- Passes the thrust of a take-off booster, 14 kN along its axis, into a drone's belly. Needed: 30 a year.
- Foot: sits in a head block with a flat face and a 20 mm hole, 13 mm deep, square to that face.
- Free end: the socket in the booster's nose cone takes a 28 mm bar and goes over the tip. The cone widens aft, and reaches the booster's full 120 mm at 100 mm beyond the tip. The socket slides on by hand in the field and must drop off by itself when the booster has burnt out.
- The booster's nose must stay at least 20 mm clear of the head's face.
- The pin points aft and down through a slot in the belly, 22.5° below level. For the heaviest payload the head is set 3.3° flatter; the slot's rear edge then lies 13.1 mm from the pin's axis, 77 mm out from the head's face. Pin and booster must clear the belly at both settings.
- Outdoors, in dust and rain.

The thrust is pure compression, so the joint to the head should be a shoulder, with the adhesive only keeping the pin in. I start from 28 mm bar, which already fits the socket, and turn only its two ends.

The foot is a spigot of 19.96 mm, 12 mm long. The hole is 13 deep, so the shoulder seats before the spigot bottoms. The ring between 20 and 28 mm has 302 mm², and 14 kN presses on it with 46 MPa. That is little for 7075 and kind to an aluminium head.

The body stands 125 mm out of the head. The belly limits how much of it the socket may cover: at the flatter setting the belly is 30 mm from the axis at the tip, and 3.5 mm nearer for each 10 mm toward the head. A nose 36 mm across at its mouth can cover the last 30 mm, and then stays 95 mm clear of the head. The socket's real depth and mouth are still to be checked against this. The last 12 mm taper from 28 to 14 mm, which leads the socket on by hand. Behind the taper the pin is plain, with no groove or catch, so nothing holds the spent booster.

The pin needs a longer slot in the belly. At the flatter setting its radius is 14 mm and the slot's rear edge is 13.1 mm from the axis, so in a slot of that length it runs 0.9 mm into the skin. I ask the belly's designer to cut the slot 20 mm longer aft: at 19.2° below level that takes the edge 20 × sin 19.2° = 6.6 mm further from the axis, and leaves 5.7 mm. The pin stays plain 28 mm bar there, and isn't fitted until the slot is cut.

The model, in build123d:

```python
"""Booster pin. The socket in the booster's nose cone slides over its tip, and drops off when it has burnt out; 100 aft of the tip the cone has widened to the booster's full 120."""

from build123d import *

BOOST_PIN = (28, 125)
BOOST_SPIGOT = (20, 12)


def turned(profile):
    """A round piece about z from (radius, z) corners."""
    with BuildPart() as part:
        with BuildSketch(Plane.XZ):
            Polygon(*profile, align=None)
        revolve(axis=Axis.Z)
    return part.part


(d, long), (seat, deep) = BOOST_PIN, BOOST_SPIGOT

result = turned([(0, -deep), (seat / 2 - 1, -deep), (seat / 2 - 0.02, 1 - deep), (seat / 2 - 0.02, 0), (d / 2, 0), (d / 2, long - 12), (d / 4, long), (0, long)])
```
